Background: a small walking dinosaur toy of 145 g needs a tail. Children will pick the toy up by it, and the toy will land on it when it falls 850 mm.

- It fits on a flat, round seat on the rump, 17.7 mm across. The seat's axis rises 27° toward the rear.
- At the seat's centre a 9 mm hole runs level through the 1.5 mm wall. A flat on the hole's left side, 3.8 mm from its centre, prevents turning.
- The tail must go in from outside by hand and stay in.
- From inside, a hard plug can then be pressed into it: a shank of about 5.1 mm that reaches 3.5 mm beyond the seat, under a 7.6 mm head. The head sits 4.2 mm inside the seat.
- It should end in a blunt tip, no more than 35 mm from the seat, and carry a few small spikes on top.
- 200,000 a year.

A tail that serves as a handle and lands on the floor should bend, so it is moulded in soft TPE. The same softness fastens it. Behind the 9 mm neck stands a 12 mm flange with a 1.4 mm land and a cone in front. The root is hollow, so the flange folds inward as it is pushed through the hole.

The plug then fills the 5 mm bore. The flange has 3.5 mm of rubber round the plug and would have to squeeze to 2 mm to come back out. The neck has the hole's flat, which keeps the spikes on top.

Beyond the plug's seat the bore goes on as a cone to 13 mm deep, which thins the thick root. The mould parts down the middle, through the spikes, and a slide forms the bore. The tail tapers from 17.2 mm to a rounded tip about 26 mm from the seat.

The front spike stands at x = 35.3, so that its buried root ends 0.1 mm aft of the seat's plane and the tail sits flat. With the spike 1.1 mm further forward, the root would stand up to 0.9 mm through that plane, above the hole, and run into the rump's wall.

The model, in CadQuery:

```python
"""Tail. Soft. Its flange folds into the hollow root as it is pushed through the rump; the plug then keeps it from folding.

It is built where it stands on the toy: X runs aft, Y up and Z to the toy's left, and the seat's centre is at (34.8, 54.3, 0).
"""

import math
import cadquery as cq

DRAFT = 0.6  # degrees, on ribs, bosses and bores
BODY_WALL = 1.5
TAIL_ROWS = [(34.8, 54.3, 8.6, 27), (40.6, 56.7, 6.7, 28), (46.3, 59.4, 4.9, 31), (51.3, 62.6, 3.2, 36), (54.5, 65.3, 2, 41), (57, 67.8, 1.1, 43)]
TAIL_SPIKES = (35.3, 67.2, 3.4), (39.6, 66.8, 3), (44.1, 66.4, 2.6)  # x, top, half length; the first one's root stays just aft of the seat's plane
TAIL_NECK, TAIL_FLAT, TAIL_FLANGE = 9, 3.8, (12, 1.4, 1.3)  # the flange behind the rump's wall: across, land, cone
TAIL_CORE = (5, 4), (2.4, 13)  # across and deep: the plug's seat, and the end of the cone beyond it


def polar(r, angle):
    return r * math.cos(math.radians(angle)), r * math.sin(math.radians(angle))


TAIL_ROOT = BODY_WALL + sum(TAIL_FLANGE[1:])
TAIL_PLACE = (
    cq.Location((TAIL_ROWS[0][0], TAIL_ROWS[0][1], 0))
    * cq.Location((0, 0, 0), (0, 0, 1), TAIL_ROWS[0][3])
    * cq.Location((0, 0, 0), (0, 1, 0), 90)
)


def lobe(u, v, h, a, b, c, n, m):
    """A rounded body of half sizes a, b, c: 1 on its surface, and in proportion along any ray from its middle.

    n and m: 2 is an ellipse, more is fuller, less is pointed.
    """
    flat = (abs(u / a) ** n + abs(v / b) ** n) ** (1 / n)
    return (flat**m + abs(h / c) ** m) ** (1 / m)


def stations(count, end=1.1):
    """Places from -end to end across a skin (its parting is at 1), closer together about the middle."""
    half = math.atan(end / math.sqrt(2))
    return [math.sqrt(2) * math.tan(half * (2 * k / (count - 1) - 1)) for k in range(count)]


def skin(form, along, across):
    """The solid of a form from Z = 0 up: a loft through sections that fan out from its middle, one at each place of across."""
    sections = []
    for v in across:
        points = []
        for u in along:
            way = cq.Vector(2 * u, 2 * v, 1 - u * u - v * v)
            points.append(way * (1 / form(way.x, way.y, way.z)))
        sections.append(cq.Wire.assembleEdges([cq.Edge.makeSpline(points, parameters=along)]))
    surface = cq.Solid.makeLoft(sections).Faces()[0]  # the sections are open, so the loft is a bare skin
    block = cq.Solid.makeBox(200, 200, 100, cq.Vector(-100, -100, 0))
    return min(block.split(surface).Solids(), key=lambda half: len(half.Faces()))


TAIL_AFT = cq.Vector(0, *polar(1, 90 + TAIL_ROWS[0][3]))  # straight aft, as the tail's root sees it


def tail_neck():
    """The tail's neck, and the hole for it: it runs straight aft through the wall, and a flat keys it."""
    through = TAIL_AFT * (-BODY_WALL / TAIL_AFT.z)
    r = TAIL_NECK / 2
    half = math.sqrt(r**2 - TAIL_FLAT**2)
    section = (
        cq.Workplane("XY", origin=(0, -through.y / 2, 0))
        .moveTo(-TAIL_FLAT, -half)
        .threePointArc((r, 0), (-TAIL_FLAT, half))
        .close()
    )
    return cq.Solid.extrudeLinear(cq.Face.makeFromWires(section.val()), through)


def tail_core():
    (seat, seat_end), (end, deep) = TAIL_CORE
    mouth = seat / 2 + (seat_end + 30) * math.tan(math.radians(DRAFT))
    foot = end / 2 + (deep - seat_end) * math.tan(math.radians(7))
    core = (
        cq.Workplane("XZ")
        .polyline([(0, -30), (mouth, -30), (seat / 2, seat_end), (foot, seat_end), (end / 2, deep), (0, deep)])
        .close()
        .revolve(360, (0, 0, 0), (0, 1, 0))
    )
    return core.val().moved(TAIL_PLACE)


spikes = [
    skin(lambda u, v, h: lobe(u, v, h, a, 0.8 * a, 7, 1.9, 1.8), stations(24), stations(24)).moved(cq.Location((x, top - 7, 0), (1, 0, 0), -90))
    for x, top, a in TAIL_SPIKES
]
core, neck, (flange, land, _) = tail_core(), tail_neck(), TAIL_FLANGE

root = (
    cq.Workplane("XZ")
    .polyline([
        (0, -BODY_WALL),
        (flange / 2, -BODY_WALL),
        (flange / 2, -BODY_WALL - land),
        (TAIL_NECK / 2 - 0.5, -TAIL_ROOT),
        (0, -TAIL_ROOT),
    ])
    .close()
    .revolve(360, (0, 0, 0), (0, 1, 0))
    .union(cq.Workplane(obj=neck))
)

rings = [
    cq.Workplane(cq.Plane(cq.Vector(x, z, 0), cq.Vector(*polar(1, tilt - 90), 0), cq.Vector(*polar(1, tilt), 0))).circle(r).val()
    for x, z, r, tilt in TAIL_ROWS
]
tail = cq.Workplane(obj=cq.Solid.makeLoft(rings)).faces(">X").edges().fillet(1.1)
for spike in spikes:
    tail = tail.union(cq.Workplane(obj=spike))
tail = tail.union(cq.Workplane(obj=root.val().moved(TAIL_PLACE))).cut(cq.Workplane(obj=core))

result = tail
```
